A robotic fingertip feels pressure by capacitance: two soft electrodes move closer when pressed. This part keeps them apart.

- Each electrode is an oblong with round ends, 25.4 x 17.9 mm, glued to one face of this part. A 3 mm lug runs out from each at the same end; the two lugs lie side by side, 4 mm apart.
- The electrodes must never touch, even at their edges or when the pad is pressed askew.
- At rest the pair should have at least 5 pF.
- A light press of 3 N has to change that clearly, and the part must spring back.
- A thin circuit lies alongside; its edge follows an oblong of 26.2 x 18.7 mm.
- Used indoors by many hands; 20 a year.

The separator has to be soft, springy and non-conducting, so it is foam sheet. A flat outline at 20 a year is simply laser-cut.

Thickness is the main choice. The electrodes cover about 386 mm². At 0.5 mm apart they have 6.8 pF even with air between them, and foam only adds to that. At 1 mm, air would give 3.4 pF, below the 5 pF asked for. A thin layer also makes a small movement count for more. How far 3 N presses it must be measured.

The outline is 26 x 18.5 mm with round ends. It stands out 0.3 mm past the electrodes all round, except at their lugs, so their edges can't meet when the pad is pressed askew. It still clears the circuit's edge by 0.1 mm. The foam covers the whole area without holes, so every spot is supported alike.

CAD program (CadQuery, mm):

```python
"""Pad foam."""

import cadquery as cq

PAD_L = 26
PAD_W = 18.5
PAD_T = 0.5

foam = cq.Workplane("XY").slot2D(PAD_L, PAD_W).extrude(PAD_T)

result = foam
```
